Dies are sensitive to light, and the camera over a probe station's stage needs a dark background. A screen is wanted along the rear and the left of the stage's cast base. Datum: the base's top rear left corner; x right, y forward, z up.
- Base: 565 wide, its upright corners rounded 12. M4 threads 13 below its top, in the rear face at x 96, 226 and 496, and in the left face at y 65 and 295. The faces are as cast.
- Screen the full rear and at least 330 of the left side.
- Posts stand inside, 4 from the left face and 9 from the rear one.
- A head plate lies over the base at z 287.
- Frame tubes stand 4.5 left of the base, which floats on rubber; keep about 3 clear. They are an upright at y 355 to 395 and a rail from z 285.5 up.
- An 18 mm cable bundle leaves to the rear at x 55, about level with the base's top.
- Other cables come down behind, at x 44 and 454, and need a flat face for stick-on tie mounts.
- 60 a year.

Two walls are asked for, and one bent sheet gives both: 566.5 along the rear, 346.5 along the left side, 305 high. The bend makes each wall hold the other upright, so screws along the lower edge are enough.

The sheet lies against the outside of the base, since the posts leave only 4 inside. At 1.5 thick it keeps 3 from the frame tubes. The heads of the two side screws stand 2.2 farther out, but face neither tube. I choose aluminium because the screen stands high on a floating base: 913 x 305 x 1.5 mm at 2.7 g/cm³ is 1.1 kg, a third of steel. Black powder coat stops reflections.

It reaches from 22 below the base's top to 283 above it, 4 short of the head plate. The five holes are 5.5 for M4 screws, which takes up the error of the cast faces. A notch 30 wide, open at the bottom and reaching 25 above the base, lets the bundle through. The rest of the rear wall stays plain for the tie mounts.

CAD program (build123d, mm):

```python
"""Light shield. The origin is level with the base's top, 296 right of its left face and 355 forward of its rear face; y runs to the rear."""

from math import hypot
from build123d import *

WAYS = {"+X": (1, 0, 0), "-X": (-1, 0, 0), "+Y": (0, 1, 0), "-Y": (0, -1, 0), "+Z": (0, 0, 1), "-Z": (0, 0, -1)}
CENTRE = [(0, 0)]
CUT = Mode.SUBTRACT


def both(half, middle=0):
    return middle - half, middle + half


def grid(us, vs):
    return [(u, v) for u in us for v in vs]


def square(side, centre=(0, 0)):
    return grid(both(side / 2, centre[0]), both(side / 2, centre[1]))


CLEAR = {2: 2.4, 2.5: 2.9, 3: 3.4, 4: 4.5, 5: 5.5, 6: 6.6, 8: 9, 10: 11}
SHEET = 1.5
FRAME_TOP = 685
TABLE_T = 6
TABLE_TOP = FRAME_TOP + TABLE_T
GUIDES = {15: {"rail": (15, 12.5), "pitch": 60, "m": 4, "sunk": 5.3, "block": (56, 34), "under": 4.5, "high": 24, "holes": square(26), "deep": 6},
          12: {"rail": (12, 8), "pitch": 25, "m": 3, "sunk": 4.5, "block": (45, 27), "under": 3, "high": 13, "holes": square(20), "deep": 3.5},  # as MGN12H
          9: {"rail": (9, 6.5), "pitch": 20, "m": 3, "sunk": 3.5, "block": (29, 20), "under": 2, "high": 10, "holes": grid(both(5), both(7.5)), "deep": 3}}  # as MGN9C
CHUCK_X = -186
CHUCK_Y = 300
STAGE_X = -178
STAGE_Y = 290
MOUNT = (50, 25)
BASE_XS = (-296, 269)
BASE_YS = (-278, 355)
BASE_H = 112
SHOULDER = 2
CHANNEL = (60, 10)
BASE_TOP = TABLE_TOP + MOUNT[1] + BASE_H
AIR = GUIDES[15]["high"] - SHOULDER  # between a bed and its carriage
Y_CARRIAGE, X_CARRIAGE = (450, 190, 30), (170, 190, 16)
SIDE_LANE = 87
Y_CARRIAGE_AT = Pos(STAGE_X, CHUCK_Y, BASE_TOP + AIR + Y_CARRIAGE[2])
Z_FLOOR = BASE_TOP + 2 * AIR + Y_CARRIAGE[2] + X_CARRIAGE[2]
Z_UNIT = Pos(CHUCK_X, CHUCK_Y, Z_FLOOR)
Y_CHAIN_RISE = 18
X_CHAIN_RISE = 44
CHAIN_REACH = 26
CHAIN_TROUGH = 30
SHELF_T = 2
Y_CHAIN_BRACKET = Y_CARRIAGE_AT * Location((10 - Y_CARRIAGE[0] / 2, 80, 0), (0, 0, 90))
X_CHAIN_BRACKET = Z_UNIT * Pos(-35, SIDE_LANE, 0)
CHAIN_ENDS = [Pos(0, STAGE_Y - CHUCK_Y, -Y_CARRIAGE[2] - AIR - CHANNEL[1]) * Y_CHAIN_BRACKET * Pos(0, CHAIN_REACH, 0), Y_CHAIN_BRACKET * Pos(0, CHAIN_REACH, Y_CHAIN_RISE),
              Pos(STAGE_X - CHUCK_X, 0, SHELF_T - X_CARRIAGE[2] - AIR) * X_CHAIN_BRACKET * Pos(0, CHAIN_REACH, 0), X_CHAIN_BRACKET * Pos(0, CHAIN_REACH, X_CHAIN_RISE)]
CHAIN_LANE = both(CHAIN_TROUGH / 2, CHAIN_ENDS[0].position.X - STAGE_X)
SHIELD_ZS, SHIELD_SIDE_SCREWS, SHIELD_REAR_SCREWS = (-22, 283), grid((60, 290), [-13]), grid((-200, -70, 200), [-13])


def raise_sketch(sketch, axis, span, mode):
    low, high = sorted(span)
    plane = {"X": Plane.YZ.offset(low), "Y": Plane.XZ.offset(-low), "Z": Plane.XY.offset(low)}[axis]
    extrude(plane * sketch, amount=high - low, dir=WAYS["+" + axis], mode=mode)


def outline_of(corners):
    """A sketch through corners (u, v) or (u, v, radius)."""
    with BuildSketch(mode=Mode.PRIVATE) as sketch:
        Polygon(*[c[:2] for c in corners], align=None)
        for u, v, radius in (c for c in corners if len(c) == 3):
            fillet(sketch.vertices().sort_by_distance((u, v, 0))[0], radius)
    return sketch.sketch


def prism(axis, span, corners, mode=Mode.ADD):
    raise_sketch(outline_of(corners), axis, span, mode)


def pads(size, axis, span, points=CENTRE, r=0, mode=Mode.ADD):
    """Rectangles with corner radius r, centred on the points and extruded."""
    with BuildSketch(mode=Mode.PRIVATE) as sketch:
        with Locations(*points):
            RectangleRounded(*size, r) if r else Rectangle(*size)
    raise_sketch(sketch.sketch, axis, span, mode)


def block(xs, ys, zs, r=0, axis="Z", mode=Mode.ADD):
    """A box between limits; its edges along the axis have radius r."""
    span, us, vs = {"X": (xs, ys, zs), "Y": (ys, xs, zs), "Z": (zs, xs, ys)}[axis]
    pads((abs(us[1] - us[0]), abs(vs[1] - vs[0])), axis, span, [(sum(us) / 2, sum(vs) / 2)], r, mode)


def boss(d, axis, span, points=CENTRE, mode=Mode.ADD):
    with BuildSketch(mode=Mode.PRIVATE) as sketch:
        with Locations(*points):
            Circle(d / 2)
    raise_sketch(sketch.sketch, axis, span, mode)


def drill(d, axis, span, points=CENTRE):
    boss(d, axis, span, points, CUT)


def folded(axis, span, path, t=SHEET):
    """Sheet that lies to the right of a path of square bends; a third number at a corner is its inside radius."""
    ways = [((b[0] - a[0]) / hypot(b[0] - a[0], b[1] - a[1]), (b[1] - a[1]) / hypot(b[0] - a[0], b[1] - a[1])) for a, b in zip(path, path[1:])]
    face, back = [], []
    for corner, before, after in zip(path, [(0, 0), *ways], [*ways, (0, 0)]):
        u, v, inside = (*corner, t)[:3]
        turn = round(before[0] * after[1] - before[1] * after[0])
        face_radius, back_radius = {-1: ([inside + t], [inside]), 0: ([], []), 1: ([inside], [inside + t])}[turn]
        face.append((u, v, *face_radius))
        back.append((u + t * (before[1] + after[1]), v - t * (before[0] + after[0]), *back_radius))
    prism(axis, span, face + back[::-1])


left, rear = BASE_XS[0] - SHEET, BASE_YS[1] + SHEET
with BuildPart() as shield:
    folded("Z", SHIELD_ZS, [(left, 10), (left, rear), (BASE_XS[1], rear)])
    drill(CLEAR[5], "X", (left, BASE_XS[0]), SHIELD_SIDE_SCREWS)
    drill(CLEAR[5], "Y", (BASE_YS[1], rear), SHIELD_REAR_SCREWS)
    block(CHAIN_LANE, (BASE_YS[1], rear), (2 * SHIELD_ZS[0], 25), r=10, axis="Y", mode=CUT)

result = shield.part
```
